On each side of a drone's 120 mm body a bracket holds the bearings of a steering fin, clear of the skin. The fin's 6 mm spindle stands radially at X −68 (X forward along the body, z outward from its axis) in two 6 × 13 × 5 bearings that start at z 61.5 and 84; a 12.6 mm collar on it comes up from inside as far as z 61, and must line up with a servo within the body. The body has an 18.8 mm hole there and, 16° to each side, recesses 10 mm wide with their floor at radius 57.6, from X −61 to −94, with M3 threads below at X −67 and −89. The fin sweeps past at z 95 by the spindle and z 82 behind it, and brings 45 N sideways at z 142; ahead of X −61 the body swells to radius 61.2, and a 7 mm airspeed probe ends at X −55, z 68. A year's need is 100, for outdoor use.

The side force tips the bracket with 45 × 82 = 3,700 N mm about the skin. The screw rows lie 33 mm apart, so the two screws on one side share about 112 N, which M3 inserts bear easily.

I print the bracket upright in PA12 powder and then ream both bearing seats in a jig, since printed bores aren't true enough for a press fit. The finished seats are 12.93 mm for the 13 mm bearings. Printed at that size, they would leave the reamer nothing sure to cut, so the model has both at 12.5 mm, for about 0.2 mm of stock a side. One opens upward and one downward; the lower opening also passes the 12.6 mm collar, so it is reamed from its mouth to the shoulder. Between them an 11 mm bore leaves a shoulder for each bearing. A reamer with a 45° lead cuts to full size only up to (12.93 − 11) / 2 = 0.97 mm from that shoulder, and the bearing would stick on the rest. So a printed groove, 13.6 mm in diameter and 1.2 mm long, clears each corner.

The tower tapers from 29 mm wide to 18, under the fin. Its feet are 8 mm wide in the 10 mm recesses, and its 18 mm boss has 0.4 mm of play all round. So the bracket finds its place on the servo before its screws are tightened. A groove in front clears the probe.

The model, in build123d:

```python
"""Fin bracket."""

from build123d import *

SKIN_R = 60
PLAY = 0.2
TUBE_X = -61
BAND_RIB_H = 1.2
SLOT_X = -94
SLOT_R = 57.6
SLOT_TURN = 16
FOOT_SCREW_X = (-67, -89)
SIDES = (0, 180)
CLEAR_M3 = 3.4
LEAD = 0.8
PRESS_NYLON = 0.07
SPINDLE_X = -68
TOWER_ROWS = [(57, -86, -48, 29), (68, -85, -49, 26), (80, -83, -55, 22), (89, -77, -59, 18)]  # height, rear, front, width
SADDLE_X, SADDLE_W, SADDLE_R, FOOT_W, FOOT_SEAT_R = -85, 41, 63, 8, 60
PILOT_BOSS_D, PILOT_BOSS_Z = 18, 55.5
FIN_BEARING, FIN_BEARING_Z = (6, 13, 5), (61.5, 84)  # 686-2RS
FIN_SEAT_D = FIN_BEARING[1] - PRESS_NYLON  # after reaming
FIN_SEAT_PRINT_D = 12.5  # leaves about 0.2 a side for the reamer
SEAT_GROOVE_D, SEAT_GROOVE_L = 13.6, 1.2  # at each shoulder, where the reamer's lead ends
PROBE_D = 7
PROBE_Z = 68
PROBE_X = (-55, 0)
DOWN, UP = (Align.CENTER, Align.CENTER, Align.MAX), (Align.CENTER, Align.CENTER, Align.MIN)
CUT = Mode.SUBTRACT


def radial(x, r, turn):
    """At station x and radius r, with z pointing outward."""
    return Rot(turn, 0, 0) * Pos(x, 0, r)


def fore(x, y=0, z=0):
    """With z pointing toward the nose."""
    return Location(Plane((x, y, z), x_dir=(0, 1, 0), z_dir=(1, 0, 0)))


def lifted(places, by):
    return [p * Pos(0, 0, by) for p in places]


def pair(span):
    return (-span / 2, span / 2)


FLIP = Rot(180, 0, 0)
FOOT_SCREWS = [radial(x, 0, t + s) for t in SIDES for s in pair(2 * SLOT_TURN) for x in FOOT_SCREW_X]


def lathed(profile, mode=Mode.ADD):
    """Revolves (station, radius) about X."""
    with BuildSketch(Plane.XY) as s:
        Polygon(*profile, align=None)
    revolve(s.sketch, Axis.X, mode=mode)


def sleeve(x, outer, inner=0, mode=Mode.ADD):
    lathed([(x[0], inner), (x[0], outer), (x[1], outer), (x[1], inner)], mode)


def slab(x, y, z, mode=Mode.ADD, at=(Location(),)):
    """A box between pairs of coordinates, at each of the places."""
    with Locations(*[p * Pos(sum(x) / 2, sum(y) / 2, sum(z) / 2) for p in at]):
        Box(abs(x[1] - x[0]), abs(y[1] - y[0]), abs(z[1] - z[0]), mode=mode)


def post(at, d, z, mode=Mode.ADD):
    """A cylinder along the z of each place, between two heights."""
    with Locations(*lifted(at, min(z))):
        Cylinder(d / 2, abs(z[1] - z[0]), align=UP, mode=mode)


def bore(at, d, z):
    post(at, d, z, CUT)


def sink(at, d, shank):
    """A 90 degree countersink whose top lies at each place."""
    with Locations(*at):
        Cone(shank / 2, d / 2, (d - shank) / 2, align=DOWN, mode=CUT)
    bore(at, d, (0, 1))


feet = [Rot(s, 0, 0) for s in pair(2 * SLOT_TURN)]
axis, top = [Pos(SPINDLE_X, 0, 0)], TOWER_ROWS[-1][0]
with BuildPart() as p:
    for z, rear, front, width in TOWER_ROWS:
        with BuildSketch(Plane.XY.offset(z)):
            with Locations(((rear + front) / 2, 0)):
                RectangleRounded(front - rear, width, 5)
    loft(ruled=True)
    with BuildPart(mode=Mode.PRIVATE) as saddle:
        sleeve((TUBE_X - 0.5, SADDLE_X), SADDLE_R)
        slab((TUBE_X, SLOT_X), pair(SADDLE_W), (0, top), Mode.INTERSECT)
    add(saddle.part)
    sleeve((0, SLOT_X), SKIN_R + PLAY, mode=CUT)
    sleeve((0, TUBE_X - 0.5), SKIN_R + BAND_RIB_H + 0.3, mode=CUT)
    slab((TUBE_X - 0.5, SLOT_X + 0.5), pair(FOOT_W), (SLOT_R, FOOT_SEAT_R), at=feet)
    slab((TUBE_X - 0.5, SADDLE_X), pair(FOOT_W), (SLOT_R, SKIN_R + 1), at=feet)
    post(axis, PILOT_BOSS_D, (PILOT_BOSS_Z, SKIN_R + 3))
    chamfer(p.edges().filter_by(GeomType.CIRCLE).filter_by_position(Axis.Z, PILOT_BOSS_Z - 0.1, PILOT_BOSS_Z + 0.1), LEAD)
    bore(FOOT_SCREWS[:4], CLEAR_M3 + PLAY, (SLOT_R - 1, SADDLE_R + 1))
    bore(FOOT_SCREWS[:4], 6.4, (FOOT_SEAT_R, top))
    # bearing seats, as printed
    seat, width = FIN_SEAT_PRINT_D, FIN_BEARING[2]
    bore(axis, FIN_BEARING[1] - 2, (PILOT_BOSS_Z, top))
    bore(axis, seat, (PILOT_BOSS_Z, FIN_BEARING_Z[0] + width))
    bore(axis, seat, (FIN_BEARING_Z[1], top))
    for z in (FIN_BEARING_Z[0] + width - SEAT_GROOVE_L, FIN_BEARING_Z[1]):
        bore(axis, SEAT_GROOVE_D, (z, z + SEAT_GROOVE_L))
    sink([axis[0] * Pos(0, 0, top), axis[0] * Pos(0, 0, PILOT_BOSS_Z) * FLIP], FIN_SEAT_D + 1, seat)
    # groove over the airspeed probe
    bore([fore(PROBE_X[0] - 1, 0, PROBE_Z)], PROBE_D + 0.6, (0, 12))
    slab((PROBE_X[0] - 1, 0), pair(PROBE_D + 0.6), (SKIN_R, PROBE_Z), CUT)

result = p.part
```
